Door mirrors for a toy pickup, left and right, 60,000 a year in all. Each hangs behind a small block at the foot of the screen pillar. A friction pin for 4.9 mm holes points backward out of the block, level, with 8 mm of it free. Call the pin's axis the datum, at a point 4.1 mm behind the block's face. The door's top edge passes 5 mm under the axis from 17 mm back. The mirror should read as a streamlined housing that trails backward, about as long as a thumb's width and a half. It gets knocked in play and should then turn or come off, not break. One tool for both sides would help the price.

One tool for two sides means a shape that is symmetrical about the pin, so left and right are the same ABS moulding.

It is a teardrop shell of 1.4 mm, 14 mm wide at the front and 32 long. From the pin it trails 28 mm backward. The top is 4.4 mm above the axis at the front and sinks toward the tail, while the sides round off by radii of 7 to 9 mm. The tail is only a thin skin near the axis height, which keeps it above the door's edge.

A single lug under the shell has a pin hole that opens forward, and the pin snaps into it. With one round pin the mirror can turn when it is struck, or pull off and be pushed on again. The front edge stands 0.2 mm off the block. One side core makes the hole, and it can only draw forward. So the hole tapers one way, from 4.90 mm at the back to 4.96 mm at the front. If it were narrowest halfway and 4.96 mm at both ends, the core's tip would have to be forced through a waist 0.06 mm too tight for it. The 4.98 mm pin grips over the whole taper.

The model, in FreeCAD:

```python
"""Mirror."""

import math
import FreeCAD as App
import Part
from FreeCAD import Vector

PITCH = 8
BEAM_T = 7.8  # along the holes
HOLE_D = 4.9
RECESS_D, RECESS_H = 6.2, 0.8  # takes a pin's collar or lip
LAND = BEAM_T / 2 - RECESS_H  # half of a hole's bearing length
DRAFT = 0.6
SLOPE = math.tan(math.radians(DRAFT))


def turned(points):
    """A solid of revolution about the z axis, from (radius, height) corners."""
    corners = [Vector(r, 0, h) for r, h in points]
    face = Part.Face(Part.makePolygon(corners + corners[:1]))
    return face.revolve(Vector(0, 0, 0), Vector(0, 0, 1), 360)


def pin_hole():
    """The system's hole, along z, with a recess at each end; it widens all the way toward +z, where its one side core draws out."""
    r, big, end = HOLE_D / 2, RECESS_D / 2, PITCH / 2
    recess = [(big - 0.05, LAND), (big, end), (0, end)]
    return turned([*[(a, -h) for a, h in recess[::-1]], (r, -LAND), (r + SLOPE * LAND, LAND), *recess])


WALL = 1.4
DEEP = 24  # reach of tools that pass right through a panel


def lug(count, top, depth=2 * LAND + RECESS_H):
    """A lug under a panel for a row of pin holes that open toward +x; a pin's lip catches behind it."""
    bottom = -BEAM_T / 2
    middle = depth / 2 - LAND + 0.05
    sections = []
    for z in (bottom, top):
        a = (depth - 0.2) / 2 + SLOPE * (z - bottom)
        b = (count * PITCH - 0.5) / 2 + SLOPE * (z - bottom)
        corners = [Vector(middle + i * a, j * b, z) for i, j in ((-1, -1), (1, -1), (1, 1), (-1, 1))]
        sections.append(Part.makePolygon(corners + corners[:1]))
    part = Part.makeLoft(sections, True, True)
    edges = [e for e in part.Edges if abs(e.CenterOfMass.z - bottom) < 0.01 and abs(e.CenterOfMass.y) > 1]
    return part.makeFillet(3.5, edges)


def skin(rows, inset=0.0):
    """All that lies under a panel's face, or inset below it. A row is (x, y0, y1, height, r0, r1): flat from y0 to y1, falling away by those radii."""
    sweep = math.radians(72)
    sections = []
    for x, y0, y1, height, r0, r1 in rows:
        sides = []
        for y, r, way in ((y0, r0, -1), (y1, r1, 1)):
            arc = [Vector(x, y + way * (r - inset) * math.sin(a), height - r + (r - inset) * math.cos(a)) for a in (0, sweep / 2, sweep)]
            foot = Vector(x, arc[2].y + way * (arc[2].z + 3 * DEEP) / math.tan(sweep), -3 * DEEP)
            sides.append((*arc, foot))
        (top0, mid0, end0, foot0), (top1, mid1, end1, foot1) = sides
        curves = [
            Part.LineSegment(foot0, end0),
            Part.Arc(end0, mid0, top0),
            Part.LineSegment(top0, top1),
            Part.Arc(top1, mid1, end1),
            Part.LineSegment(end1, foot1),
            Part.LineSegment(foot1, foot0),
        ]
        sections.append(Part.Wire([c.toShape() for c in curves]))
    return Part.makeLoft(sections, True, True)


def fairing(rows, outline):
    """A curved panel: the skin over rows, cut to an outline, with a lug for one pin at the origin."""
    fitting = lug(1, DEEP)
    room = skin(rows, WALL).cut(fitting)

    corners = [Vector(x, y, -DEEP) for x, y in outline]
    part = Part.Face(Part.makePolygon(corners + corners[:1])).extrude(Vector(0, 0, 2 * DEEP))
    part = part.makeFillet(1.2, [e for e in part.Edges if e.Length > DEEP])

    part = part.fuse(fitting).removeSplitter()
    part = part.common(skin(rows))
    part = part.cut(room)
    part = part.cut(pin_hole().rotated(Vector(0, 0, 0), Vector(0, 1, 0), 90))
    return part.removeSplitter()


MIRROR = dict(  # x forward
    rows=[(-32, -0.5, 0.5, -0.6, 7, 7), (-18, -0.8, 0.8, 2.8, 8, 8), (-6, -1, 1, 4.4, 9, 9), (8, -1, 1, 4.4, 9, 9)],
    outline=[(3.9, -7), (3.9, 7), (-8, 7), (-19, 5.4), (-28, 2), (-28, -2), (-19, -5.4), (-8, -7)],
)

result = fairing(**MIRROR)
Part.show(result)
```
